A hand lever opens and shuts a pump head by turning a short shaft with a cam on its rear end. Please design the shaft; 3,000 a year.

Distances run forward from the cam's rear face.

- Cam: 24 mm across, 5 thick, 7 mm bore. Its rim comes within 5 mm of the shaft's axis on one side. It carries 100 N.
- Bronze strip above the cam: 0.2 to 5.2. With the head open it lies 5 mm from the shaft's axis.
- Bearing bores, 14.1 mm: 8.3 to 26.9, and a blind one from 34.5 to 45.2, which its draft widens to 14.3 at the mouth. The shaft is put in from the front, through the first.
- Lever: radial, axis at 30.7; a 6.97 mm rod ending in an M6 thread. The hand pushes with up to 60 N, 55 mm from the shaft's axis.

The head is wiped with ethanol.

The cam is far wider than the bore the shaft must pass through, so the two are separate and the cam is pressed on afterwards. That leaves a plain turned part in free-cutting 303 stainless, 37.7 mm long.

The main diameter is 14 mm and runs in both bores, with 0.1 mm of play in the first and about 0.3 mm in the mouth of the second. The cam's seat is 7.04 mm for a press fit. It is the weakest section: 60 N × 55 mm = 3.3 N m gives 48 MPa in torsion. The grip of the press fit is to be tested at that torque.

Between seat and main diameter is a neck 9.5 mm across and 1 mm long. The strip reaches 0.2 mm past the cam and lies 5 mm from the axis, so the full 7 mm radius would strike it there. The neck passes under.

The lever's hole has two steps. A 7 mm socket, 5 mm deep, fits the rod closely and takes the bending; the M6 thread behind it only has to hold the rod in.

CAD program (CadQuery, mm):

```python
"""Camshaft. z runs forward along its axis; the cam's rear face is at z = 4.3."""

import cadquery as cq

BACK_Z = 12.5
WALL = 3
PLAY = 0.2
TIGHT = 0.04
LEVER_Z = 35
LEVER_D = 7
CAMSHAFT_D = 14
CAMSHAFT_END = 42
SOCKET_AT = 2
CAM_T = 5
CAM_BORE = 7
NECK_D = 9.5
NECK_L = 1
CAM_Z = BACK_Z - WALL - PLAY - CAM_T


def turned(*outline):
    """Revolves an outline of (radius, z) about the z axis."""
    return cq.Workplane("XZ").polyline(outline).close().revolve(360, (0, 0), (0, 1))


r, seat, neck, shoulder = CAMSHAFT_D / 2, (CAM_BORE + TIGHT) / 2, NECK_D / 2, CAM_Z + CAM_T
shaft = turned((0, CAM_Z), (seat - 0.4, CAM_Z), (seat, CAM_Z + 0.4), (seat, shoulder), (neck, shoulder), (neck, shoulder + NECK_L), (r, shoulder + NECK_L),
               (r, CAMSHAFT_END - 0.5), (r - 0.5, CAMSHAFT_END), (0, CAMSHAFT_END))
# this socket, not the thread, bears the lever's bending
shaft = shaft.cut(cq.Workplane("YZ", origin=(SOCKET_AT, 0, LEVER_Z)).circle(LEVER_D / 2).extrude(r))
shaft = shaft.cut(cq.Workplane("YZ", origin=(0, 0, LEVER_Z)).circle(3).extrude(CAMSHAFT_D, both=True))

result = shaft
```
